Close the underside of an outdoor electrical cabinet to IP54 and let all its cables in. Measure x from the cabinet's middle and y back from its door's face. The cabinet's wrap of sides and back is 500 mm wide, reaches y = 210 mm, and has rear corners of 3 mm outside radius. The front frame's rear face is at y = 25.3 mm.

Eight solar cables of 6 mm, a lamp cable of 7 mm and two earth wires each have an M16 gland, with a lock nut 22 mm across flats. Two mains cables of 11 mm have M25 glands with 32 mm nuts. The mains devices are at the right, the string fuses at the left. A breather with an M16 thread must also fit. Below are 140 mm for bending the cables. 150 a year.

Fourteen openings have to leave room for a spanner, so they set the layout. I put the eleven M16 glands in two rows, 95 and 150 mm behind the door's face, 45 mm apart and starting at the left. A 22 mm nut is about 25 mm over its corners, which leaves 20 mm between neighbours. The two M25 glands sit at the right, 65 mm apart, under the mains devices. The breather takes the free spot in front of them.

The holes are 16.4 and 25.4 mm: enough play for the thread, and little enough for the gland's seal to cover.

The plate is 500 × 184.7 mm in 1.5 mm DC01 sheet, with rear corners of 3 mm radius to match the wrap. Laser cutting makes every hole in the same run as the outline, without a punch. It is welded into the cabinet, then primed and powder coated with it, so no joint is left to seal.

The part in CadQuery (millimetres):

```python
"""Cabinet floor."""

import cadquery as cq

DOOR_GAP = 3.3
FRAME_T = 2
GLAND_PLAY = 0.4
CABINET_W = 500
CABINET_D = 210
CABINET_T = 1.5
CABINET_DOOR_D = 20
CABINET_BODY_Y = CABINET_DOOR_D + DOOR_GAP + FRAME_T
FRONT_GLANDS, REAR_GLANDS = ([(-185 + k * 45, y) for k in range(n)] for y, n in ((95, 5), (150, 6)))
CABINET_GLANDS = {16: FRONT_GLANDS + REAR_GLANDS, 25: [(95, 150), (160, 150)]}
CABINET_BREATHER = (195, 100)


def drill(plate, spots, d):
    return plate.faces(">Z").workplane(origin=(0, 0, CABINET_T)).pushPoints(spots).hole(d)


def make_cabinet_top():
    return (
        cq.Workplane("XY", origin=(0, CABINET_BODY_Y, 0))
        .box(CABINET_W, CABINET_D - CABINET_BODY_Y, CABINET_T, centered=(True, False, False))
        .edges("|Z and >Y")
        .fillet(2 * CABINET_T)
    )


plate = make_cabinet_top()
for size, spots in CABINET_GLANDS.items():  # gland holes M16 and M25
    plate = drill(plate, spots, size + GLAND_PLAY)
plate = drill(plate, [CABINET_BREATHER], 16 + GLAND_PLAY)

result = plate
```
